A robot's turntable must be stopped a little past its range. A dog under it strikes this lug, which slides round with a curved steel shoe and squeezes a rubber buffer on its other side. It works in both directions.

Heights are from the base plate, radii from the slewing axis.
- Shoe: outer radius 219 mm, 67 mm high; the lug sits on its outside.
- Dog: radius 244 to 269 mm, from 69.5 mm up.
- Buffers: 50 mm across, at radius 245 mm and height 42 mm. At rest their flat faces leave 32.2 mm between them at the tightest place.
- Load: 40 kN.
- Keep clear of the bearing's seat (radius 225 mm, from 67.5 mm up), its gear (radius 240 mm, from 100.5 mm up) and a guard at radius 292 mm.

Yearly need: 100.

The dog pushes high and the buffer pushes back low, so the lug is bent between them. With 24 mm of overlap the dog's force acts about 82 mm up, which is 40 mm above the buffer: 1.6 kN m.

I cut it by plasma from 31.75 mm S235 plate, which just fits between the buffers. At the buffer's height it is 59 mm wide and sees about 160 MPa at most. A 25.4 mm plate would pass yield.

Its outline steps outward above the shoe. From 67 mm up it starts at radius 230 mm, 5 mm clear of the bearing's seat. It ends 94 mm up, 6.5 mm under the gear, and at radius 278 mm, so it covers the whole buffer. The straight inner edge is welded to the shoe, and both are blackened. Both 64 mm corners of that edge have a bevel of 8 mm at 45°, to be filled with weld and ground flush with the plate's sides. At square corners the buffers would leave room for fillets with a throat of only about 2.3 mm, which the 1.6 kN m would load to over 300 MPa; the filled bevels see about 115 MPa and stay clear of the buffers.

The part in FreeCAD (millimetres):

```python
"""Stop lug, lying on its side: X is the radius from the slewing axis, Y the height above the base plate."""

import FreeCAD as App
import Part
from FreeCAD import Vector

T10 = 9.53
T32 = 31.75
PEDESTAL_R = 209
SHOE_R = PEDESTAL_R + 0.5 + T10
SHOE_H = 67
LUG_FROM, LUG_TO, LUG_H = 230, 278, 94
WELD_BEVEL = 8  # filled with weld and ground flush, to pass between the buffers

points = [(SHOE_R, 0), (LUG_TO, 0), (LUG_TO, LUG_H), (LUG_FROM, LUG_H), (LUG_FROM, SHOE_H), (SHOE_R, SHOE_H - 3)]
outline = Part.makePolygon([Vector(x, y, 0) for x, y in [*points, points[0]]])
lug = Part.Face(outline).extrude(Vector(0, 0, T32))

# both corners of the edge on the shoe
corners = [e for e in lug.Edges if e.BoundBox.XMax < SHOE_R + 0.01 and e.BoundBox.ZLength < 0.01]
lug = lug.makeChamfer(WELD_BEVEL, corners)

result = lug
Part.show(result)
```
